Please design the jaw that grips the stem in a hand rivet gun. Two face each other in each tool, so we need 100,000 a year.

They lie loose in a hardened case with a cone of 12° a side. With the jaws shut, the cone's radius is 2.3 mm at their front ends. Pulling the case up wedges them onto steel stems of 1.45 to 2.7 mm, with up to 6.5 kN on the pair. The case's wall is only 1.2 mm, so it must not be forced open along one line.

To release, the jaws climb the cone and part by up to 1.2 mm each. Two cones push them apart, both sloping 30° from the cross plane: a nosepiece in front, and behind it a spring-loaded pusher with a 5 mm tip. The pusher leaves about 13 mm of length. A new stem has to slide in easily from the front.

Teeth that bite steel wire need about 60 HRC over a tough core: 16MnCr5, carburised. The shape is small and has no round datum to turn it by, so I mould it from metal powder, parted along its flat face and slopes. It is 13 mm long and at most 3.9 mm thick.

A toothed groove runs along the flat. Its crests lie 0.5 mm below the face, so a shut pair leaves 1.0 mm and still bites the 1.45 mm stem. There are 13 teeth at 0.8 mm pitch, 0.3 mm deep. Their gentle side faces the front and lets a stem in; the steep side holds it against the pull.

The back combines two coned surfaces. Shut, its middle stands 0.2 mm off the case and it bears on two flanks, which spreads the push round the thin wall.

Both ends slope by 30° to meet the spreading cones.

The part in CadQuery (millimetres):

```python
"""Jaw."""

from math import radians, tan
import cadquery as cq

nose_bores = {"2.4": 1.7, "3.2": 2.1, "4.0": 2.6, "4.8": 3.1}  # for the mandrels of ISO 15977 rivets
spreader = 30
case_d = 13
cone = 12
jaw_len = 13
jaw_tip_r = 2.3
jaw_top_r = 4.1
jaw_land = 0.3
jaw_ease, jaw_play = 0.2, 0.15  # a shut jaw stands so far off the cone along its middle, and at its edges
bite, groove_r, tooth_h, tooth_from, tooth_pitch, teeth = 1, 1.5, 0.3, 1.4, 0.8, 13
jaw_front, jaw_rear = (r - jaw_ease - jaw_land for r in (jaw_tip_r, jaw_top_r))  # reach of the slopes at its ends
reserve = 0.3  # the jaws open so much wider than the nosepiece's bore
jaw_open = (max(nose_bores.values()) + reserve - bite) / 2  # each jaw's way outward with the widest one


def turned(profile):
    """A solid of revolution about Z from (radius, z) points."""
    body = cq.Workplane("XZ").polyline(profile).close().revolve(360, (0, 0, 0), (0, 1, 0))
    return body.rotate((0, 0, 0), (0, 0, 1), 180)  # seam on the -x side, clear of the jaw


def jaw_cone(wider=0.0):
    """The case's cone round the shut jaws, as (radius, z) points."""
    return [(jaw_tip_r + wider, 0), (jaw_top_r + wider, (jaw_top_r - jaw_tip_r) / tan(radians(cone))), (jaw_top_r + wider, jaw_len)]


def jaw_blank():
    """Half a cone, flat on x = 0. Its back fits the case at full opening, so it bears on two flanks and does not burst the case."""
    shut = turned([(0, 0), *jaw_cone(-jaw_play), (0, jaw_len)]).translate((jaw_ease, 0, 0))
    opened = turned([(0, 0), *jaw_cone(jaw_open - jaw_ease), (0, jaw_len)]).translate((-jaw_open, 0, 0))
    half = cq.Workplane("XY").box(case_d, 2 * case_d, jaw_len, centered=(False, True, False))
    return shut.intersect(opened).intersect(half)


slope, root = tan(radians(spreader)), groove_r + tooth_h
crests = [tooth_from + i * tooth_pitch for i in range(teeth)]
saw = [p for z in crests for p in ((groove_r, z), (root, z + tooth_h / 3))]

# slopes for the nosepiece's and the pusher's cones
slopes = (
    cq.Workplane("XZ")
    .polyline([(0, 0), (jaw_front, 0), (0, jaw_front * slope)])
    .close()
    .polyline([(0, jaw_len), (0, jaw_len - jaw_rear * slope), (jaw_rear, jaw_len)])
    .close()
    .extrude(case_d, both=True)
)

# toothed groove
groove = turned([(0, 0), (root, 0), *saw, (root, jaw_len), (0, jaw_len)]).translate((bite / 2 - groove_r, 0, 0))

result = jaw_blank().cut(slopes).cut(groove)
```
